A ring of tubes under a drone carries its batteries. At each corner, this part joins the ring to an upright landing-gear post. One design should serve all four corners, 200 a year.

Datum: the post's axis, at the ring's mid-height. The post is 25 mm across and has 4.5 mm cross holes 18 mm above and 18 mm below the datum, parallel to the ring's short side. Three level tubes, 16 mm across, point at the post's axis and end 17 mm from it. Seen from above at one corner, the long side's tube lies at 180 degrees, the short side's at 270, and a brace to the neighbouring leg at 119.6. At the next corner this picture is mirrored.

In a hard landing of 11 g, the batteries press down on each corner with 173 N, which arrives through the short side's tube. The drone works outdoors.

Four tubes meet here in four directions, one at an odd angle. Printed in nylon powder, that shape costs no more than a simple one and needs no tooling for 200 a year.

A split sleeve, 48 mm long with a 2.85 mm wall, closes on the post with an M3 bolt. Its slit and ears point to 20 degrees, into the widest gap between the tubes. Friction alone shouldn't carry the batteries, so an M4 bolt also passes through the node and the post. At 173 N it presses on the nylon and the post only lightly.

That bolt sits in a 12 mm boss, 18 mm off the ring's plane, where it just clears the socket below it. Turned upside down, the node fits the mirrored corners and uses the post's other hole.

The three sockets are 22 mm deep, with 16.3 mm bores for glue and lead-ins at their mouths. Hexagon pockets keep both nuts from turning.

CAD program (build123d, mm):

```python
"""Rack node."""

import math
from build123d import *

ARM_COUNT = 8
ARM_STEP = 360 / ARM_COUNT
LEAD_IN = 0.5
CLEAR = {3: 3.4, 4: 4.5, 5: 5.5, 6: 6.6, 8: 8.4}
LOCK_NUT = {3: (5.5, 2.4, 4), 4: (7, 3.2, 5), 5: (8, 4.7, 6.2), 6: (10, 5.2, 7), 8: (13, 6.8, 9.2)}  # flats, hexagon, height; M3 and M4 are ISO 10511
HUB_Z = 661  # underside of the drone's hub, above the ground
BLOCK_RADII = (264, 394)
CROSS_Z = 17
SKID_Z = CROSS_Z + 22
LEG_LEAN = 15.5
POST_D = 25
POST_V = 155
LEG_TOP_U = BLOCK_RADII[1] * math.sin(math.radians(ARM_STEP / 2))
LEG_V = BLOCK_RADII[1] * math.cos(math.radians(ARM_STEP / 2))
POST_U = LEG_TOP_U + (HUB_Z - SKID_Z) * math.tan(math.radians(LEG_LEAN))
FITTING_WALL, FITTING_PLAY, FITTING_SLIT, FITTING_DEPTH, FITTING_LEAD_IN = 3, 0.3, 2, 22, 1  # printed fittings
EAR_OUT, EAR_T, EAR_L, EAR_SCREW, NUT_POCKET = 9, 13, 20, 4, 2.5
RACK_Z = 468
RACK_D = 16
RACK_START = 17
RACK_NODE_L = 48
RACK_BOLT_Z, RACK_BOSS_D, RACK_BOSS_L = 18, 12, 35  # a bolt through each node and its post carries the rack
STRUT_U = LEG_TOP_U + (HUB_Z - RACK_Z) * math.tan(math.radians(LEG_LEAN))
STRUT_ANGLE = math.degrees(math.atan2(LEG_V - POST_V, STRUT_U - POST_U))
TRAY_RISE = 12
LOW = (Align.CENTER, Align.CENTER, Align.MIN)


def facing(origin, z_dir, x_dir=None):
    """A place at origin whose z points along z_dir."""
    return Plane(origin=origin, x_dir=x_dir, z_dir=z_dir).location


def along_x(x, y=0, z=0):
    """A place whose z runs along x, and whose x points up."""
    return facing((x, y, z), (1, 0, 0), (0, 0, 1))


def on_side(x, y, z):
    """A place on a side face, whose z points away from the plane y = 0."""
    return facing((x, y, z), (0, math.copysign(1, y), 0), (1, 0, 0))


def under(x, y, z):
    """A place whose z points down."""
    return Pos(x, y, z) * Rot(180, 0, 0)


RACK_SLEEVES = [(Rot(0, 0, 20), POST_D, RACK_NODE_L, 0)]
EAR_NUT, RACK_NUT = on_side(0, NUT_POCKET - EAR_T / 2, 0), on_side(0, NUT_POCKET - RACK_BOSS_L / 2, RACK_BOLT_Z)  # the floors of the nuts' pockets


def turned(outline):
    """A solid of revolution about z from (radius, height) points."""
    with BuildPart() as body:
        with BuildSketch(Plane.XZ):
            Polygon(*outline, align=None)
        revolve(axis=Axis.Z)
    return body.part


def led_in_bore(d, length, ends=2, lead=LEAD_IN):
    """A bore from z = 0 to length, with a lead-in at its start or at both ends."""
    r, far = d / 2, lead * (ends == 2)
    return turned([(0, 0), (r + lead, 0), (r, lead), *([(r, length - far)] if far else []), (r + far, length), (0, length)])


def nut_pocket(d):
    """Holds a lock nut that stands on z = 0 against turning."""
    with BuildPart() as pocket:
        with BuildSketch():
            RegularPolygon((LOCK_NUT[d][0] + FITTING_PLAY) / 2, 6, major_radius=False)
        extrude(amount=NUT_POCKET)
    return pocket.part


def fitting(sleeves, sockets=(), pads=(), bore=None):
    """A printed fitting. sleeves: split sleeves that an M3 bolt draws shut; sockets: (place, tube, floor, mouth) along z, for bonded tubes; pads: further solids."""
    pocket = nut_pocket(3)
    sleeve_bores = [led_in_bore((bore or d) + FITTING_PLAY, length, lead=FITTING_LEAD_IN) for _, d, length, _ in sleeves]
    socket_bores = [led_in_bore(d + FITTING_PLAY, mouth - floor, ends=1, lead=FITTING_LEAD_IN) for _, d, floor, mouth in sockets]
    with BuildPart() as body:
        for place, d, length, ear in sleeves:
            with Locations(place):
                Cylinder(d / 2 + FITTING_WALL, length)
                start, end = max(ear - EAR_L / 2, -length / 2), min(ear + EAR_L / 2, length / 2)
                with Locations((0, 0, start)):
                    Box(d / 2 + FITTING_WALL + EAR_OUT, EAR_T, end - start, align=(Align.MIN, Align.CENTER, Align.MIN))
        for place, d, floor, mouth in sockets:
            with Locations(place):
                Cylinder(d / 2 + FITTING_WALL - 0.3, mouth, align=LOW)
        for pad in pads:
            add(pad)
        for (place, d, length, ear), led_in in zip(sleeves, sleeve_bores):
            with Locations(place):
                with Locations((0, 0, -length / 2)):
                    add(led_in, mode=Mode.SUBTRACT)
                Box(d / 2 + FITTING_WALL + EAR_OUT, FITTING_SLIT, length, align=(Align.MIN, Align.CENTER, Align.CENTER), mode=Mode.SUBTRACT)
                with Locations((d / 2 + FITTING_WALL + EAR_SCREW, 0, ear)):
                    Cylinder(CLEAR[3] / 2, 2 * TRAY_RISE, rotation=(90, 0, 0), mode=Mode.SUBTRACT)
                    with Locations(EAR_NUT):
                        add(pocket, mode=Mode.SUBTRACT)
        for (place, d, floor, mouth), led_in in zip(sockets, socket_bores):
            with Locations(place * under(0, 0, mouth)):
                add(led_in, mode=Mode.SUBTRACT)
    return body.part


with BuildPart() as boss:
    with Locations((0, 0, RACK_BOLT_Z)):
        Cylinder(RACK_BOSS_D / 2, RACK_BOSS_L, rotation=(90, 0, 0))
sockets = [(Rot(0, 0, angle) * along_x(0), RACK_D, RACK_START, RACK_START + FITTING_DEPTH) for angle in (180, 270, STRUT_ANGLE)]
body, pocket = fitting(RACK_SLEEVES, sockets, [boss.part]), nut_pocket(4)
with BuildPart() as node:
    add(body)
    with Locations((0, 0, RACK_BOLT_Z)):
        Cylinder(CLEAR[4] / 2, RACK_BOSS_L, rotation=(90, 0, 0), mode=Mode.SUBTRACT)
    with Locations(RACK_NUT):
        add(pocket, mode=Mode.SUBTRACT)

result = node.part
```
